The upper cover of an outdoor drone's body keeps rain off the electronics and lets radio signals through; it closes on a lower shell whose rim, at height 0, has corners at (0,172), (±32,164), (±62,153), (±131,84), (±115,0), (±131,-84), (±62,-153) and (0,-159) mm from the body's centre, nose toward +y. A deck at height 23 carries a 5 mm high soft seal, centred 20 mm inside that rim, a 50 mm receiver at (0,85) reaching height 60 and two aerials near (±38,-77) reaching 62, and M3 screws come up through it at (±46,±124). Round arm flanges, 50 mm in diameter and centred at height 0, pass the wall on the four diagonals, as does a 38 mm button whose axis runs from (99,-23.5) at 6° to +x; 400 are needed a year.

Metal would screen the receivers, so the cover is plastic. PC-ABS is tough enough for handling outdoors. A formed sheet would need its sealing rib and screw bosses glued on; one injection mould makes them with the skin, which justifies the tool at 400 a year.

The wall is 1.6 mm. The skirt leans in about 3° so that it leaves the mould. Its lip reaches 3 mm below the lower shell's rim, outside it, so water runs past the seam. A 1 mm rib stops 3.3 mm above the deck and presses 1.7 mm into the 5 mm seal.

Four 7 mm bosses stand on the deck and take heat-set M3 inserts, so the cover can come off often without wearing plastic threads. The roof rises to 88 mm in facets, above receiver and aerials. Openings for flanges and button are open at the rim, with 0.4 mm of play, so the cover lifts straight off.

The part in CadQuery (millimetres):

```python
"""Canopy."""

import math
import cadquery as cq

ARM_ANGLES = (45, 135, 225, 315)  # front right, front left, rear left, rear right
BAY = 40  # between the two plates
PLATE = 3
DECK_TOP = BAY / 2 + PLATE
PLAN = [(0, 175, 25), (33, 166.5, 120), (63.5, 155, 40), (133.5, 85, 16), (117, 0, 200), (133.5, -85, 16), (63.5, -155, 45), (0, -161, 250)]
WALL = 1.6
SKIRT = [(-3, 0), (24, 1.4), (100, 26)]  # canopy's side: height, set in from the plan
ROOF = [(182, 26, 1.0, 66, 13, 148, 6, 0), (150, 46, 1.0, 66, 35, 143, 11, 3), (120, 61, 1.0, 66, 51, 137, 19, 5.5), (80, 76, 1.0, 66, 66, 130, 27, 5.5), (30, 86, 0.7, 66, 76, 120, 31, 4.5),
        (-25, 88, 0, 64, 78, 108, 35, 3), (-70, 84, 0, 62, 75, 98, 38, 2.5), (-110, 73, 0, 60, 65, 88, 36, 2), (-140, 55, 0, 58, 48, 80, 29, 1), (-165, 27, 0, 56, 22, 74, 12, 0)]
KEEL_W, KEEL_H = 16, 2.5  # the ridge along the nose
STEP, LEDGE, SHOULDER_SLOPE = 3.5, 6, 0.2  # where the hood meets the rear shoulders
ROOF_HALF = 165  # the roof is lofted wider than the plan
RIB_INSET = 22
RIB_T = 1
GASKET_T = 5
GASKET_SQUEEZE = 1.7
CANOPY_SCREWS = [(sx * 46, sy * 124) for sy in (1, -1) for sx in (1, -1)]
BOSS_D = 7
INSERT_D = 4
INSERT_L = 5
OPENING_PLAY = 0.4
BUTTON_AT, BUTTON_TURN = (99, -23.5), 6  # the stop button's panel face, and the way it looks: square to the shells' side
BUTTON_D = 38
FOLD_R = 178  # centre to the fold's face
FLANGE_D, FLANGE = 50, (-28, -20)


def near(face, points, within=1.5):
    """The face's corners that lie at these points."""
    return [v for v in face.Vertices() if any(math.dist((v.X, v.Y), p) < within for p in points)]


def resampled(rows, count):
    """Rows at even steps of their first column, on curves through the given ones that never overshoot."""
    rates = [[(v - u) / (b[0] - a[0]) for u, v in zip(a, b)] for a, b in zip(rows, rows[1:])]
    slopes = [rates[0], *([2 * p * q / (p + q) if p * q > 0 else 0 for p, q in zip(a, b)] for a, b in zip(rates, rates[1:])), rates[-1]]
    out = []
    for i in range(count):
        s = rows[0][0] + (rows[-1][0] - rows[0][0]) * i / (count - 1)
        k = min(range(len(rates)), key=lambda j: abs(s - rows[j][0]) + abs(s - rows[j + 1][0]) - abs(rows[j + 1][0] - rows[j][0]))
        h = rows[k + 1][0] - rows[k][0]
        t = (s - rows[k][0]) / h
        out.append([(1 + 2 * t) * (1 - t) ** 2 * a + t * (1 - t) ** 2 * h * p + t * t * (3 - 2 * t) * b + t * t * (t - 1) * h * q for a, b, p, q in zip(rows[k], rows[k + 1], slopes[k], slopes[k + 1])])
    return out


def plan(inset, z=0):
    """The body's outline, set in by inset, at height z."""
    ring = PLAN + [(-x, y, r) for x, y, r in PLAN[-2:0:-1]]
    corners = []
    for before, (x, y, r), after in zip(ring[-1:] + ring, ring, ring[1:] + ring):
        a = cq.Vector(x - before[0], y - before[1], 0).normalized()
        b = cq.Vector(after[0] - x, after[1] - y, 0).normalized()
        inward = cq.Vector(a.y + b.y, -a.x - b.x, 0) * (1 / (1 + a.dot(b)))
        corners.append((x + inward.x * inset, y + inward.y * inset, max(r + math.copysign(inset, a.cross(b).z), 3)))
    outline = cq.Face.makeFromWires(cq.Wire.makePolygon([cq.Vector(x, y, z) for x, y, _ in reversed(corners)], close=True))
    for x, y, r in corners:
        outline = outline.fillet2D(r, near(outline, [(x, y)], 0.01))
    return outline.outerWire()


ARMS = [cq.Location((0, 0, 0), (0, 0, 1), a) for a in ARM_ANGLES]
FOLDS = [arm * cq.Location((FOLD_R, 0, 0)) for arm in ARMS]
BUTTON = cq.Location((*BUTTON_AT, 0), (0, 0, 1), BUTTON_TURN)


def roof_points(row):
    """Right half of a roof section: crown, side facet, step, ledge, shoulder."""
    y, spine, keel, cx, ch, lx, lh, hollow = row
    crown = [(cx * t, spine - (spine - ch - keel * KEEL_H) * (0.6 * keel * t + (1 - 0.6 * keel) * t * t) - keel * KEEL_H * (1 - math.exp(-3 * cx * t / KEEL_W))) for t in (0, 0.08, 0.2, 0.45, 0.72)]
    foot = (lx - 1.5, lh + STEP)
    middle = ((cx + foot[0]) / 2, (ch + foot[1]) / 2 - hollow)
    return [*crown, (cx, ch), middle, foot, (lx, lh), (lx + LEDGE, lh), (lx + LEDGE + 1, lh - 1.2), (ROOF_HALF, lh - 1.2 - SHOULDER_SLOPE * (ROOF_HALF - lx - LEDGE))]


def roof(wall):
    """All that lies under the roof, or under its inner face."""
    rows = resampled(ROOF, 19)
    lines = [roof_points(row) for row in rows]
    sections = []
    for k, line in enumerate(lines):
        a, b = max(k - 1, 0), min(k + 1, len(rows) - 1)
        y = rows[k][0]
        ends = [(-line[1][0], line[1][1]), *line, (line[-1][0] + 1, line[-1][1])]
        points = []
        for i, (x, z) in enumerate(line):
            p, q = (cq.Vector(ends[j + 1][0] - ends[j][0], ends[j + 1][1] - ends[j][1], 0).normalized() for j in (i, i + 1))
            rise = math.hypot(1, (lines[b][i][1] - lines[a][i][1]) / (rows[b][0] - rows[a][0]))
            inward = cq.Vector(p.y + q.y, -(p.x + q.x) * rise, 0) * (wall / (1 + p.dot(q)))
            points.append(cq.Vector(x + inward.x, y, z + inward.y))
        edges = [cq.Edge.makeLine(cq.Vector(-ROOF_HALF, y, -30), cq.Vector(ROOF_HALF, y, -30))]
        for side in (1, -1):
            half = [cq.Vector(side * p.x, p.y, p.z) for p in points] + [cq.Vector(side * ROOF_HALF, y, -30)]
            edges += [cq.Edge.makeSpline(half[:6]), cq.Edge.makeSpline(half[5:8]), *(cq.Edge.makeLine(p, q) for p, q in zip(half[7:], half[8:]))]
        sections.append(cq.Wire.assembleEdges(edges))
    return cq.Solid.makeLoft(sections)


def canopy_skin(wall=0):
    """The canopy as a solid, or with wall the room inside it."""
    rim = SKIRT[0][0] - bool(wall)
    sides = cq.Solid.makeLoft([plan(inset + wall, rim if z == SKIRT[0][0] else z) for z, inset in SKIRT], True)
    return cq.Workplane(obj=sides).intersect(cq.Workplane(obj=roof(wall)))


def canopy_fittings():
    """Four screw bosses, from the deck up through the roof, and the sealing rib, which starts 3.3 above the deck"""
    start, top, lean = DECK_TOP + GASKET_T - GASKET_SQUEEZE, 80, math.tan(math.radians(0.6))
    grow = (top - start) * lean
    outer = cq.Solid.makeLoft([plan(RIB_INSET - RIB_T / 2, start), plan(RIB_INSET - RIB_T / 2 - grow, top)], True)
    inner = cq.Solid.makeLoft([plan(RIB_INSET + RIB_T / 2, start), plan(RIB_INSET + RIB_T / 2 + grow, top)], True)
    boss = cq.Solid.makeCone(BOSS_D / 2, BOSS_D / 2 + grow, top - DECK_TOP)
    bore = cq.Solid.makeCone(INSERT_D / 2 - 0.2, INSERT_D / 2 - 0.2 - grow, top - DECK_TOP)
    screws = cq.Workplane("XY", origin=(0, 0, DECK_TOP)).pushPoints(CANOPY_SCREWS)
    return (
        cq.Workplane(obj=outer)
        .cut(cq.Workplane(obj=inner))
        .union(screws.eachpoint(lambda loc: boss.moved(loc), True))
        .cut(screws.eachpoint(lambda loc: bore.moved(loc), True))
        .cut(screws.circle(INSERT_D / 2).extrude(INSERT_L + 1))  # for a heat-set insert
    )


def seam_openings(side):
    """Notches for the arm roots and the stop button, open toward the other shell. side: 1 the canopy, -1 the lower shell."""
    openings = cq.Workplane("XY")
    for place, d in [(fold * cq.Location((FLANGE[0] - 4, 0, 0)), FLANGE_D) for fold in FOLDS] + [(BUTTON * cq.Location((10, 0, 0)), BUTTON_D)]:
        r = d / 2 + OPENING_PLAY
        notch = (
            cq.Workplane("YZ")
            .moveTo(-r, side)
            .threePointArc((0, side * r), (r, side))
            .lineTo(r + 0.6, -side * 10)
            .lineTo(-r - 0.6, -side * 10)
            .close()
            .extrude(18)
        )
        openings = openings.add(notch.val().moved(place))
    return openings


def canopy_room():
    return canopy_skin(WALL).cut(canopy_fittings())


canopy = canopy_skin().cut(canopy_room()).cut(seam_openings(1))

result = canopy
```
